From behind a cabinet door, this nut clamps a switch front to sheet 1 to 4 mm thick, running on an M22 x 1 plastic thread that starts 1.8 mm behind the door's front face and ends at 12.4 mm. A locating key beside the thread reaches 12.8 mm from the axis and also ends at 1.8 mm, so it stands out of thin sheet, and the door hole's notch reaches 13 mm from the axis; a block plugged on later begins at 12.5 mm. The fitter tightens it with a spanner, a tug on the wiring can pull it with about 125 N, and 100,000 are needed a year.

Thin and thick doors pull in opposite directions. On 1 mm sheet the key stands 0.8 mm proud, so the nut's face has a relief 26.4 mm across and 2.8 mm deep that passes over it. On 4 mm sheet the nut must end before 12.5 mm, so it is 8 mm high and leaves 0.5 mm.

That leaves 5.2 mm of thread, about five turns. The spanner gets an octagon 27 mm across flats. Round the relief that alone would leave a 0.3 mm wall, so a round flange 31 mm across and 4 mm high surrounds it. The flange also bears on the sheet outside the notch, on about 200 mm²; 125 N is well under 1 MPa there.

I choose glass-filled nylon, injection moulded on an unscrewing core: the thread comes out finished, with no tapping.

The model, in CadQuery:

```python
"""Ring nut. Its face on the sheet lies at z = 0 and z runs rearward; PANEL_KEY_END alone counts forward, from the door's front face."""

import math

import cadquery as cq

DRAFT, ROUND_DRAFT = 0.5, 0.75
PLAY = 0.2  # a side, between mouldings that run on each other
RIB = 1.2
THREAD_D = 22
THREAD_PITCH = 1
PANEL_KEY_R = 12.8
PANEL_KEY_END = -1.8
NUT_D = 31
NUT_FLATS = 27
NUT_T = 8
NUT_RELIEF = THREAD_PITCH - PANEL_KEY_END

flange = cq.Workplane("XY").circle(NUT_D / 2).extrude(NUT_RELIEF + RIB, taper=ROUND_DRAFT)
octagon = (
    cq.Workplane("XY")
    .polygon(8, NUT_FLATS / math.cos(math.pi / 8))
    .extrude(NUT_T, taper=DRAFT)
)

# The relief passes over the locating key on thin panels
nut = (
    flange.union(octagon)
    .faces("<Z")
    .workplane(origin=(0, 0, 0))
    .cboreHole(THREAD_D, 2 * (PANEL_KEY_R + 2 * PLAY), NUT_RELIEF)
)

result = nut
```
